The hub joins a hot-air engine's flywheel to its axle and carries the piston's crankpin.

Datum: the front face of the wheel's disc, on the axle's line. Angles run anticlockwise, seen from the front.

- Disc: 2.28 mm thick, with a 5 mm centre hole. Three M2 screws come from behind at 6.6 mm radius, at 50°, 180° and 295°, and reach 2 mm past the datum.
- A 5 mm hole in the disc at 6.6 mm radius, at 115°, must be hidden. The spokes start at 10.75 mm radius and stay in view.
- Bearing: its face is 3.78 mm behind the datum. Touch only its inner ring, 4.3 mm across.
- Axle: its end is ground to 3.014 to 3.020 mm, with a 1 mm tapered nose down to 2.4 mm. The nose ends 2.62 mm in front of the datum.
- Crankpin: an M2 x 6 screw clamps a 2.5 mm long bush 4 mm in front of the datum, at 4 mm radius and 155°.
- Loads: 0.21 N on the pin, and 12 N mm from a finger on the wheel.
- 1,000 a year.

The loads are small, so true running matters most. The hub is turned from aluminium, with the axle bore, the spigot and the disc's seat cut in one chucking, then drilled for its screws.

A 4.94 mm spigot centres the disc. Behind it a 4.2 mm shoulder meets only the bearing's inner ring. The axle is pressed into a 3 mm H7 bore, 0.004 to 0.020 mm tight, and seats on the floor 6.4 mm in. The first 1.5 mm is opened to 3.1 mm, because a press fit there would stretch the shoulder's thin wall next to the bearing.

The flange is 20.5 mm across, which hides the disc's hole and leaves the spokes clear. It is 4 mm thick, as the bush's place asks, so the crankpin screw gets 3.5 mm of thread. The three rear holes are flat-bottomed and 3.25 mm deep, so 0.75 mm of metal keeps the front face whole.

The part in OpenSCAD (millimetres):

```openscad
// Hub. z = 0 is the flange that the spoke disc lies on; +z is the front.

$fn = 96;
eps = 0.01;

M2 = 2;
M2_DRILL = 1.6;
PISTON_STROKE = 8;
COLUMN_D = 15;
COLUMN_Y = -13;
BEARING_SPAN = 13;
DISC_T = 2.28;
HUB_D = 20.5;
HUB_FACE = 15.5;
HUB_T = 4;
HUB_LAND = 0.6;
HUB_ROUND = 5.5;
SPIGOT_D = 5;
SPIGOT_PLAY = 0.06;
SHOULDER_D = 4.2;
WHEEL_GAP = 0.5;
CRANK_ANGLE = 155;
THROW = PISTON_STROKE / 2;
BALANCE_ANGLE = 115;
WHEEL_SCREW_R = 6.6;
WHEEL_SCREW_ANGLES = [for (a = [-65, 65, 180]) BALANCE_ANGLE + a];  // fit one way only
HUB_TAP = 2.65;
HUB_DRILL = 3.25;
AXLE_D = 3;
AXLE_IN = 6.4;
HUB_REAM = 5.8;
HUB_PILOT_D = 2.8;
MOUTH_D = 3.1;  // the mouth is clear of the axle, so the thin shoulder is not stretched
MOUTH_L = 1.5;

function polar(r, angle) = [r * cos(angle), r * sin(angle)];

DISC_Y = COLUMN_Y - COLUMN_D / 2 - WHEEL_GAP;
HUB_Y = DISC_Y - DISC_T;
HUB_BACK = COLUMN_Y - BEARING_SPAN / 2 - HUB_Y;
FRONT_PIN = polar(THROW, CRANK_ANGLE);
WHEEL_SCREW_AT = [for (a = WHEEL_SCREW_ANGLES) polar(WHEEL_SCREW_R, a)];

// The room of a blind tapped hole that runs along +z from the origin.
module tapped_hole(d, drill, tap_depth, drill_depth) {
    translate([0, 0, -eps]) {
        cylinder(d = d, h = tap_depth + eps);
        cylinder(d = drill, h = drill_depth + eps);
    }
}

spigot = (SPIGOT_D - SPIGOT_PLAY) / 2;
shoulder = SHOULDER_D / 2;
r = HUB_D / 2;

// the arc of the rounded rim, from the land to the front face
dx = r - HUB_FACE / 2;
dz = HUB_T - HUB_LAND;
chord = norm([dx, dz]);
reach = sqrt(pow(HUB_ROUND, 2) - pow(chord / 2, 2));
rim_centre = [(r + HUB_FACE / 2) / 2 - reach * dz / chord,
              (HUB_T + HUB_LAND) / 2 - reach * dx / chord];
rim_from = atan2(HUB_LAND - rim_centre[1], r - rim_centre[0]);
rim_to = atan2(HUB_T - rim_centre[1], HUB_FACE / 2 - rim_centre[0]);
rim_steps = 24;

module hub_body() {
    rotate_extrude()
        polygon(concat(
            [
                [0, -HUB_BACK],
                [shoulder, -HUB_BACK],
                [shoulder, -DISC_T],
                [spigot, -DISC_T],
                [spigot, 0],
                [r, 0],
                [r, HUB_LAND]
            ],
            [for (i = [1 : rim_steps - 1])
                rim_centre + polar(HUB_ROUND, rim_from + (rim_to - rim_from) * i / rim_steps)],
            [
                [HUB_FACE / 2, HUB_T],
                [0, HUB_T]
            ]
        ));
}

module hub() {
    difference() {
        hub_body();

        translate([0, 0, -HUB_BACK - eps]) {
            cylinder(d = HUB_PILOT_D, h = AXLE_IN + eps);
            cylinder(d = AXLE_D, h = HUB_REAM + eps);
            cylinder(d = MOUTH_D, h = MOUTH_L + eps);
        }

        translate([FRONT_PIN[0], FRONT_PIN[1], -eps])
            cylinder(d = M2, h = HUB_T + 2 * eps);

        for (p = WHEEL_SCREW_AT)
            translate(p)
                tapped_hole(M2, M2_DRILL, HUB_TAP, HUB_DRILL);
    }
}

hub();
```
